A push-in beater of a hand mixer is held up by this spring until the user ejects it. Positions are from the beater's axis, in the spring's own plane.

- Beater: 5 mm steel shaft, with a groove 4.2 mm across and sloped flanks; its tip tapers to 3 mm.
- Hub: 8.8 mm across, with a 5.1 mm bore. A slot 1.4 mm high in each side leaves a core 3 mm wide.
- Keel: 3.4 mm wide, running out from the hub to a round nose 11.9 mm from the axis.
- The spring goes on sideways along the keel, without tools, and must stay on at 1,333 rpm.
- A steel worm, 7.8 mm across, passes with its axis 17.3 mm away and 6.9 mm below; keep at least 3 mm from it.
- The beater clicks in by hand and leaves under a thumb push.
- Greasy and warm; 400,000 a year.

Slots on both sides of the hub suggest a hairpin: two straight legs that pass through them and grip the groove from either side. I bend it from 1 mm spring wire, which leaves 0.4 mm of the slot's height free.

The legs lie 4.2 mm apart, the size of the groove. A 5 mm shaft spreads each by 0.4 mm, and the tapered tip starts that spread by itself. The bow lies round the keel's nose, more than 9 mm from the shaft, so the legs are long enough to flex.

Past the hub each leg turns inwards by 35 degrees for 2 mm. These hooks snap behind the hub's core while the bow sits against the nose, so the spring can't slide off either way. At its nearest the bow passes 4 mm from the worm.

CAD program (FreeCAD, mm):

```python
"""Retaining spring."""

import math

import FreeCAD as App
import Part
from FreeCAD import Vector

GROOVE_D = 4.2
CLIP_WIRE = 1
CLIP_BOW = 9.8
CLIP_END = 3.4
CLIP_HOOK = (35, 1.5, 2)
CLIP_R = (GROOVE_D + CLIP_WIRE) / 2


def hairpin():
    """Half the retaining spring's centre line: bow, leg, and a hook that catches behind the hub."""
    angle, radius, straight = CLIP_HOOK
    a = math.radians(angle)
    mid = CLIP_R * math.sqrt(0.5)

    bow_start = Vector(0, -CLIP_BOW - CLIP_R, 0)
    bow_mid = Vector(mid, -CLIP_BOW - mid, 0)
    leg_start = Vector(CLIP_R, -CLIP_BOW, 0)
    leg_end = Vector(CLIP_R, CLIP_END, 0)
    hook_mid = leg_end + Vector(radius * (math.cos(a / 2) - 1), radius * math.sin(a / 2), 0)
    hook_end = leg_end + Vector(radius * (math.cos(a) - 1), radius * math.sin(a), 0)
    tip = hook_end + Vector(-straight * math.sin(a), straight * math.cos(a), 0)

    return Part.Wire([
        Part.Arc(bow_start, bow_mid, leg_start).toShape(),
        Part.LineSegment(leg_start, leg_end).toShape(),
        Part.Arc(leg_end, hook_mid, hook_end).toShape(),
        Part.LineSegment(hook_end, tip).toShape(),
    ])


section = Part.Wire(
    Part.Circle(Vector(0, -CLIP_BOW - CLIP_R, 0), Vector(1, 0, 0), CLIP_WIRE / 2).toShape()
)
half = hairpin().makePipeShell([section], True, False)
clip = half.fuse(half.mirror(Vector(0, 0, 0), Vector(1, 0, 0)))

result = clip
Part.show(result)
```
